- Job: in a 69 kg walking robot, ties the upright pelvis plate, which carries both legs, to the level waist plate, which carries the torso.
- Datum: the inner corner where the pelvis plate's front face meets the waist plate's underside, on the robot's centre plane.
- Pelvis plate: three M6 screws come from behind, 23, 63 and 103 mm below the datum.
- Waist plate: three M6 screws come from above, 21, 55 and 89 mm ahead of it. The plate ends 106 mm ahead.
- An inertial sensor sits on the left side with two M3 screws, 47 mm ahead, 38 and 78 mm below. Its foot is 36 × 48 mm.
- Load: both hip pitch drives at peak, 2 × 270 = 540 N m about the cross axis, either way. Count on no help from other joints.
- Dry indoor use; 100 a year.

The brief asks for a stiff corner that holds 540 N m. I mill it from a block of 7075-T6 as one upright web, 20 mm thick, 106 mm long and 112 mm high. At the pelvis plate it bends at only 540,000 / (20 × 112² / 6) = 13 MPa, so the screws decide the size.

If the joint tips about the web's lower edge, the top screw takes 540,000 × 89 / (9² + 49² + 89²) = 4.6 kN. An M6 can be preloaded to about 9 kN, so the joint stays shut. The thickness leaves 7 mm of metal on each side of the M6 threads, which are 15 mm deep.

The lower front corner lies far from both screwed faces and carries little, so it is cut away on a slope. The left face stays flat for the sensor. Edge holes are drilled in a jig; then the piece is tumbled and anodised.

CAD program (build123d, mm):

```python
"""Keel. The robot faces -Y and its left is +X; the datum lies at x = 0, y = 67, z = 78."""

import math
from collections import namedtuple
from build123d import *

X, Y, Z = Vector(1, 0, 0), Vector(0, 1, 0), Vector(0, 0, 1)
PELVIS_Y, CHEST_Y, BACK_Y, CAGE_T = 67, -39, 63, 4  # inner faces of the plates
WAIST_Z = 88
PLATE_T = 10
KEEL_HALF, KEEL_BACK_Z, KEEL_TOP_Y = 10, (-25, 15, 55), (-22, 12, 46)
BATTERY_Y = (2, 96)
SOCKET_AT = (-28, 168)
REAR_LENS_Z = 355
CHARGE_Z = 126
FAN_X = 43
FAN_Z = 398
CUT = Mode.SUBTRACT


def grid(us, vs):
    return [(u, v) for u in us for v in vs]


def pair(value, middle=0):
    return middle - value, middle + value


def disc(d, u=0, v=0):
    return Face(Wire.make_circle(d / 2, Plane((u, v, 0))))


def outline(*corners):
    """A polygon through (u, v) or (u, v, corner radius)."""
    points, runs = [Vector(*c[:2]) for c in corners], []
    for k, (corner, p) in enumerate(zip(corners, points)):
        if len(corner) < 3 or not corner[2]:
            runs.append([p])
            continue
        a, b = (points[k - 1] - p).normalized(), (points[(k + 1) % len(points)] - p).normalized()
        half, r = math.acos(a.dot(b)) / 2, corner[2]
        runs.append([p + a * (r / math.tan(half)), p + (a + b).normalized() * (r / math.sin(half) - r), p + b * (r / math.tan(half))])
    return closed(runs)


def closed(runs):
    """A face from corners (one point) and arcs (three points), joined by lines."""
    edges = []
    for run, following in zip(runs, runs[1:] + runs[:1]):
        if len(run) == 3:
            edges.append(Edge.make_three_point_arc(*run))
        if (following[0] - run[-1]).length > 1e-6:
            edges.append(Edge.make_line(run[-1], following[0]))
    return Face(Wire(edges))


def sketch_plane(axis, at):
    """Sketches across X are (y, z), across Y (x, z), across Z (x, y); a Plane stands for itself."""
    if isinstance(axis, Plane):
        return axis.offset(at), axis.z_dir
    return (Plane.YZ.offset(at) if axis == X else Plane.XZ.offset(-at) if axis == Y else Plane.XY.offset(at)), axis


def pad(axis, sketches, start, end, mode=Mode.ADD):
    """Extrudes one sketch or several along the axis, from start to end."""
    plane, way = sketch_plane(axis, min(start, end))
    extrude([plane * s for s in (sketches if isinstance(sketches, list) else [sketches])], abs(end - start), dir=way, mode=mode)


def pocket(axis, sketches, start, end):
    pad(axis, sketches, start, end, CUT)


def holes(axis, points, d, start, end):
    pocket(axis, [disc(d, *p) for p in points], start, end)


Unit = namedtuple("Unit", "at w h depth screws")
on_chest = lambda z: Plane((0, CHEST_Y - CAGE_T, z), X, -Y)
on_back = lambda x, z: Plane((x, BACK_Y + CAGE_T, z), X, Y)
UNITS = {
    "Perception computer": Unit([on_chest(368)], 110, 110, 42, grid(pair(60), pair(46))),
    "Motion computer": Unit([on_chest(250)], 100, 84, 36, grid(pair(55), pair(32))),
    "Speaker": Unit([on_chest(150)], 54, 54, 24, grid(pair(32), [0])),
    "Brake chopper": Unit([Plane((-26, CHEST_Y, 362), X, Y)], 56, 56, 24, grid([0], pair(33))),
    "Safety relay": Unit([Plane((28, CHEST_Y, 372), X, Y)], 32, 46, 22, grid([0], pair(28))),
    "Charge panel": Unit([on_back(0, CHARGE_Z)], 50, 20, 30, grid(pair(30), [0])),
    "Fan": Unit([on_back(x, FAN_Z) for x in pair(FAN_X)], 50, 50, 15, grid([0], pair(30))),
    "Stop button": Unit([on_back(0, 398)], 30, 30, 30, grid([0], pair(20))),
    "Contactor": Unit([Plane((46, 14, WAIST_Z), X, Z)], 44, 56, 42, grid([0], pair(33))),
    "Converter": Unit([Plane((-46, 14, WAIST_Z), X, Z)], 56, 64, 30, grid([0], pair(37))),
    "Inertial sensor": Unit([Plane((KEEL_HALF, 20, 20), Y, X)], 36, 30, 12, grid([0], pair(20))),
    "Battery socket": Unit([Plane((SOCKET_AT[0], CHEST_Y, SOCKET_AT[1]), X, Y)], 24, 20, BATTERY_Y[0] - CHEST_Y - 1, grid(pair(17), [0])),
    "Rear camera": Unit([on_back(0, REAR_LENS_Z)], 20, 18, 42, [(-6, 13), (6, -13)]),
    "Stop receiver": Unit([Plane((0, BACK_Y, 398), X, -Y)], 30, 56, 18, grid([0], pair(33))),
}


def tap_units(*names, depth):
    for name in names:
        for at in UNITS[name].at:
            holes(at, UNITS[name].screws, 3, 0, -depth)


top = WAIST_Z - PLATE_T
with BuildPart() as piece:
    pad(X, outline((PELVIS_Y, -34), (PELVIS_Y, top), (CHEST_Y, top), (CHEST_Y, 8, 20), (44, -34, 20)), -KEEL_HALF, KEEL_HALF)
    holes(Y, grid([0], KEEL_BACK_Z), 6, PELVIS_Y, PELVIS_Y - 15)
    holes(Z, grid([0], KEEL_TOP_Y), 6, top, top - 15)
    tap_units("Inertial sensor", depth=8)

result = piece.part
```
